Please design the pin that a heavy milling vise swivels on. It stands upright in an iron base plate and reaches into the vise's foot.

Take the seat face inside the plate as zero, up as positive. A 30 H7 bore runs from 0 to 35 mm, with a 1 mm chamfer at its lower end. Below zero there is a counterbore 40 mm in diameter and 9 mm deep, closed off by the machine table, which the pin must not touch. The vise's foot starts at 41 mm and has its own 30 H7 bore, 20 mm deep. Between 35 and 41 mm there is free room round the pin.

The vise turns by hand and is often lifted off; the pin must neither rise with it nor drop out. It should come out without a press when worn. The worst load is 5 kN sideways, midway along the length engaged in the vise. It works in coolant and fine chips. Yearly need: 1,500.

Both bores are 30 H7 and must slip, so the shank is ground to f7, nominally 29.97 mm. I turn it from 42CrMo4, then harden and grind it, because the vise rubs on it at every setting.

A head 36 mm in diameter and 6 mm thick stops it rising and leaves 3 mm of the counterbore free when seated. A DIN 471 ring above the plate stops it falling and comes off with pliers. Its groove, 28.6 × 1.6 mm, starts 35.4 mm above the head's face. With a 1.5 mm ring that gives 0.5 mm of end float over the 35 mm bore.

The shank is 57 mm long. Hanging on its ring, it reaches 15.5 mm into the vise, and a 1 mm chamfer leads it in. The groove is the weakest section: 5 kN × 13.9 mm / 2,297 mm³ = 30 MPa, low for this steel. A relief 29 mm in diameter under the head, cut with a 1 mm radius and so 1.7 mm wide at the shank's surface, lets the wheel finish the shank.

The model, in build123d:

```python
"""Pivot pin. The head's bearing face is at z = 0."""

from build123d import *

boss_z = 44
seat_z = 9
bore_d, pin_play, pin_l, pin_chamfer = 30, 0.03, 57, 1
pin_d = bore_d - pin_play
pin_head_d, pin_head_h, end_float = 36, 6, 0.5
neck_d, neck_w = 29, 2  # grinding relief under the head
groove_d, groove_w = 28.6, 1.6  # DIN 471 groove for a 30 shaft
ring_t = 1.5
pin_z = seat_z - end_float
groove_z = boss_z + ring_t - groove_w - pin_z
UP = (Align.CENTER, Align.CENTER, Align.MIN)

with BuildPart() as pin:
    Cylinder(pin_d / 2, pin_l, align=UP)
    with Locations((0, 0, -pin_head_h)):
        Cylinder(pin_head_d / 2, pin_head_h, align=UP)
    rims = pin.edges().filter_by(GeomType.CIRCLE).sort_by(Axis.Z)
    chamfer([rims[0], rims[-1]], pin_chamfer)
    with BuildSketch(Plane.XZ):
        with Locations((neck_d / 2, 0)):
            SlotOverall(pin_d, neck_w, align=Align.MIN)
        with Locations((groove_d / 2, groove_z)):
            Rectangle(pin_d, groove_w, align=Align.MIN)
    revolve(axis=Axis.Z, mode=Mode.SUBTRACT)

result = pin.part
```
